Design the plate that closes the rear end of an arbor press's foot, a part people grip when they carry the press. The foot is an upturned channel, 132 mm wide and 52 mm high outside, with 4.76 mm walls and outer shoulders of 9.76 mm radius. The plate is welded to its end, and the seam is ground flush. Under the deck, two stiffening walls, 6.35 mm thick and 20 mm high at this end, butt against the plate beside the centre line. The column's heel stops 5 mm ahead of it and presses down with about 350 N per millimetre of its length. The lower edge stands on the bench. Workshops are oily but indoors. The yearly need is 1,500.

The outline follows the channel's outside exactly, 132 x 52 mm with 9.76 mm shoulders, so that the ground seam runs on smoothly. The plate is laser cut from S235, which welds readily to the channel and to the stiffening walls.

Hands take hold here, so the outer rim is rounded to 6 mm up both sides and over the top. That radius sets the thickness. In 9.53 mm plate it leaves 3.5 mm of straight edge next to the seam for grinding; 6.35 mm plate would leave almost none. The bottom edge stays square, because it rests on the bench.

CAD program (OpenSCAD, mm):

```openscad
// End plate.

$fn = 96;

SHEET = 4.76;
PLATE = 9.53;
BASE_W = 132;
BASE_H = 52;
BEND_R = 5;  // the tightest bend that this sheet takes
SHOULDER_R = BEND_R + SHEET;
END_R = 6;
eps = 0.01;

// Round post with the radius of a shoulder and a rounded top rim.
module post() {
    steps = $fn / 4;
    rim = [for (i = [0 : steps])
        [SHOULDER_R - END_R + END_R * cos(90 * i / steps),
         PLATE - END_R + END_R * sin(90 * i / steps)]];
    rotate_extrude()
        polygon(concat([[0, 0], [SHOULDER_R, 0]], rim, [[0, PLATE]]));
}

// The whole end plate, lying on its welded face: round shoulders, its rim rounded except along the foot.
module plate() {
    difference() {
        hull()
            for (x = [-1, 1] * (BASE_W / 2 - SHOULDER_R),
                 y = [-SHOULDER_R, BASE_H - SHOULDER_R])
                translate([x, y, 0]) post();

        // flat foot at y = 0
        translate([-BASE_W / 2 - eps, -2 * SHOULDER_R - eps, -eps])
            cube([BASE_W + 2 * eps, 2 * SHOULDER_R + eps, PLATE + 2 * eps]);
    }
}

plate();
```
